Two batteries lie side by side in a sheet-steel bay under a mower's frame. Ahead of them is a small room with live switchgear. A wall is needed between the two.

Datum: the bay's floor, on its centreline.

- The bay is 160.2 mm wide inside. Its upper part is a fixed cover with its roof at 144.1 mm and 6 mm inside corners. Its lower part, up to 19 mm, is a tray with 2 mm inside corners that is bolted on from below afterwards.
- The batteries weigh 9.2 kg together, stand 100 mm high and push forward with 270 N in a 3 g jolt.
- A strap 25.4 × 3.4 mm holds them down. Its front end hooks into this wall, with the strap's top face at 108 mm, and pulls upward with up to 140 N.
- Damp, with vibration.
- One per machine, 100 a year.

A flat wall that stops 270 N needs little thickness, so it is laser-cut from 1.9 mm DC01 sheet and welded into the fixed cover.

The outline has a small step. Above 29 mm it is the full 160.2 mm wide, so it meets the cover's sides for welding. Below 25 mm it is 0.6 mm narrower on each side and stands 0.6 mm off the floor, because the tray has to slide up round it later. The top corners are 7 mm, to clear the cover's 6 mm bends.

The strap needs no bracket: its end goes through a slot 26.6 × 4.6 mm. The slot's upper edge lies at 108 mm, level with the strap's top face, so the upward pull bears straight on the sheet. The spare 1.2 mm is all below the strap, where it helps the hook go in. At 140 N over 25.4 × 1.9 mm the edge sees 3 MPa.

The part in build123d (millimetres):

```python
"""Bay bulkhead. Stops the batteries and takes the strap's hook; drawn from the tray's floor."""

from build123d import *

SHEET = 1.9
STRIP = 3.42
FRAME_TOP = 277
BAY_HALF = 82
BAY_JOINT_Z = 152
BAY_FLOOR_Z = 131
COVER_R = 6
TRAY_R = 2
BATTERY_L = 151
BATTERY_H = 100
BATTERY_Z = BAY_FLOOR_Z + SHEET
STRAP_W = 25.4
PAD_ROOM = BAY_HALF - SHEET - BATTERY_L / 2
STRAP_TOP = BATTERY_H + PAD_ROOM + STRIP


def rounded(corners):
    """A polygon from corners (x, y) or (x, y, radius)."""
    with BuildSketch() as outline:
        with BuildLine():
            Polyline(*[c[:2] for c in corners], close=True)
        make_face()
        for x, y, *radius in corners:
            if radius:
                fillet(outline.vertices().sort_by_distance((x, y, 0))[0], radius[0])
    return outline.sketch


half, step, top, play = BAY_HALF - SHEET, BAY_JOINT_Z + COVER_R - BATTERY_Z, FRAME_TOP - BATTERY_Z, 0.6
right = [(half - play, play, TRAY_R), (half - play, step), (half, step + 4), (half, top, COVER_R + 1)]
with BuildPart() as bulkhead:
    with BuildSketch():
        add(rounded(right + [(-y, *rest) for y, *rest in right[::-1]]))
        with Locations((0, STRAP_TOP)):
            Rectangle(STRAP_W + 2 * play, STRIP + 2 * play, align=(Align.CENTER, Align.MAX), mode=Mode.SUBTRACT)
    extrude(amount=SHEET / 2, both=True)

result = bulkhead.part
```
